A sprung clamp holds a phone in front of a lamp, and this is its fixed half. Measure from the centre of the clamp's back, z towards the phone, x along the opening. A back plate, 68 × 33 mm and 2 mm thick, closes this part from behind; its locating tongue is 1 mm wide and 1.1 mm high, 31.1 mm across outside. A slider 28.6 mm wide, between z = 2.2 and 10.8 mm, runs out towards +x, and its own jaw comes to rest against this part's end at x = 27 mm. Two springs, 5.4 mm across with 4.2 mm loop openings, hook on at x = −28.5 mm, y = ±10.15 mm, z = 5.5 mm, and pull 12 N each at full opening. The phone, up to 12 mm thick, rests at z = 13 mm against a 27 × 12 × 2 mm pad; a hand may tug with 40 N. Indoor use; 200,000 a year.

The slider needs a straight channel that stays open until the springs are in, so the body is an ABS moulding open at the back and at one end. ABS also welds well to a plate of the same plastic.

The floor is 2 mm thick; draft leaves the walls 1.8 to 1.9 mm. The channel is 29 mm wide at its floor, which gives the slider under 0.3 mm of play a side. A step 1.03 mm wide and 1.1 mm deep round the open back takes the plate's tongue.

The fixed jaw is 3.3 mm thick at its root, thins to 3 mm where its tip rounds off, and rises 14 mm above the phone's rest, enough for a 12 mm phone. If a 40 N tug acted at its very tip and the end wall, 1.84 mm thick where it meets the floor, carried it all, the stress would be 35 MPa, under ABS's yield of 40.

Each spring's loop drops over a 3 mm peg and lies on a rib 4.4 mm long in the direction of pull. At 12 N the rib's root sees about 13 MPa. The peg runs on to within 0.2 mm of the back plate, so the loop cannot climb off.

The model, in FreeCAD:

```python
"""Clamp body."""

import math

import FreeCAD as App
import Part
from FreeCAD import Vector

DRAFT = 1
RIB_DRAFT = 0.5
WALL = 2
PLAY = 0.2  # a side, between mouldings
CLAMP_L, CLAMP_W, CLAMP_H, CLAMP_R, PLATE_T = 68, 33, 13, 3.5, 2
SKIRT_L, JAW_T, JAW_TIP = 7, 3.5, 27
RIB_Y = 6.6
RIB_T = 1.2
STEP = 1.1
SLIDER_W = CLAMP_W - 2 * (WALL + PLAY)
SPRING_WIRE = 0.6
SPRING_Y, SPRING_Z = (RIB_Y + SLIDER_W / 2 - RIB_T / 2) / 2, 5.5
POST_L = 4.4
PEG_D = 3
FIXED_POST_X = -28.5


def prism(points, direction):
    return Part.Face(Part.makePolygon(points + points[:1])).extrude(direction)


def drafted_oblong(x0, x1, width, radius, z0, height, draft):  # round corners at x0 only, narrows upwards
    inset = height * math.tan(math.radians(draft))
    z1 = z0 + height
    x, y = x0 + radius, width / 2 - radius  # corner axes
    long_part = prism(
        [
            Vector(x, -width / 2, z0),
            Vector(x, width / 2, z0),
            Vector(x, width / 2 - inset, z1),
            Vector(x, -width / 2 + inset, z1),
        ],
        Vector(x1 - x, 0, 0),
    )
    end_part = prism(
        [Vector(x0, -y, z0), Vector(x, -y, z0), Vector(x, -y, z1), Vector(x0 + inset, -y, z1)],
        Vector(0, 2 * y, 0),
    )
    corners = []
    for centre, angle in ((Vector(x, y, z0), 90), (Vector(x, -y, z0), 180)):
        corner = Part.makeCone(radius, radius - inset, height, centre, Vector(0, 0, 1), 90)
        corners.append(corner.rotated(centre, Vector(0, 0, 1), angle))
    return long_part.multiFuse([end_part] + corners).removeSplitter()


def spring_posts(x, root):  # each loop lies round the peg, on its rib, and the back plate shuts it in
    slope = math.tan(math.radians(RIB_DRAFT))
    peg_h = root - PLATE_T - PLAY
    rib_h = root - SPRING_Z - SPRING_WIRE / 2
    inset = rib_h * slope
    a, b = POST_L / 2, 1.6 / 2
    posts = []
    for y in (-SPRING_Y, SPRING_Y):
        foot = Vector(x, y, root)
        posts.append(Part.makeCone(PEG_D / 2, PEG_D / 2 - peg_h * slope, peg_h, foot, Vector(0, 0, -1)))
        rib = Part.makeWedge(-a, 0, -b, -b + inset, -a + inset, a, rib_h, b, b - inset, a - inset)
        posts.append(rib.rotated(Vector(0, 0, 0), Vector(1, 0, 0), -90).translated(foot))
    return posts


left, inside = -CLAMP_L / 2, CLAMP_W - 2 * WALL
right = left + CLAMP_L - SKIRT_L

# side view of the clamp, with a jaw at its left end that thins towards the tip
jaw_lean = (JAW_TIP - CLAMP_H) * math.tan(math.radians(RIB_DRAFT))
side = prism(
    [
        Vector(left - 1, -CLAMP_W, PLATE_T),
        Vector(right, -CLAMP_W, PLATE_T),
        Vector(right, -CLAMP_W, CLAMP_H),
        Vector(left + JAW_T, -CLAMP_W, CLAMP_H),
        Vector(left + JAW_T - jaw_lean, -CLAMP_W, JAW_TIP),
        Vector(left - 1, -CLAMP_W, JAW_TIP),
    ],
    Vector(0, 2 * CLAMP_W, 0),
)

body = drafted_oblong(left, CLAMP_L, CLAMP_W, CLAMP_R, PLATE_T, JAW_TIP - PLATE_T, DRAFT)
top_edges = [e for e in body.Edges if e.BoundBox.ZMin > JAW_TIP - 0.01 and e.BoundBox.XMin < right]
body = body.makeFillet(2.5, top_edges).common(side)

# the hollow widens towards the back plate
depth = CLAMP_H - WALL - PLATE_T
flare = depth * math.tan(math.radians(RIB_DRAFT))
hollow = drafted_oblong(
    left + WALL - flare, CLAMP_L, inside + 2 * flare, CLAMP_R - WALL + flare, PLATE_T, depth, RIB_DRAFT
)

# step for the back plate's tongue
step_x, step_w = left + WALL - STEP, inside + 2 * STEP
step = Part.makeBox(CLAMP_L - step_x, step_w, STEP, Vector(step_x, -step_w / 2, PLATE_T))
step = step.makeFillet(CLAMP_R - WALL + STEP, [e for e in step.Edges if e.BoundBox.ZLength > STEP / 2])

result = body.cut(hollow).cut(step).multiFuse(spring_posts(FIXED_POST_X, CLAMP_H - WALL)).removeSplitter()
Part.show(result)
```
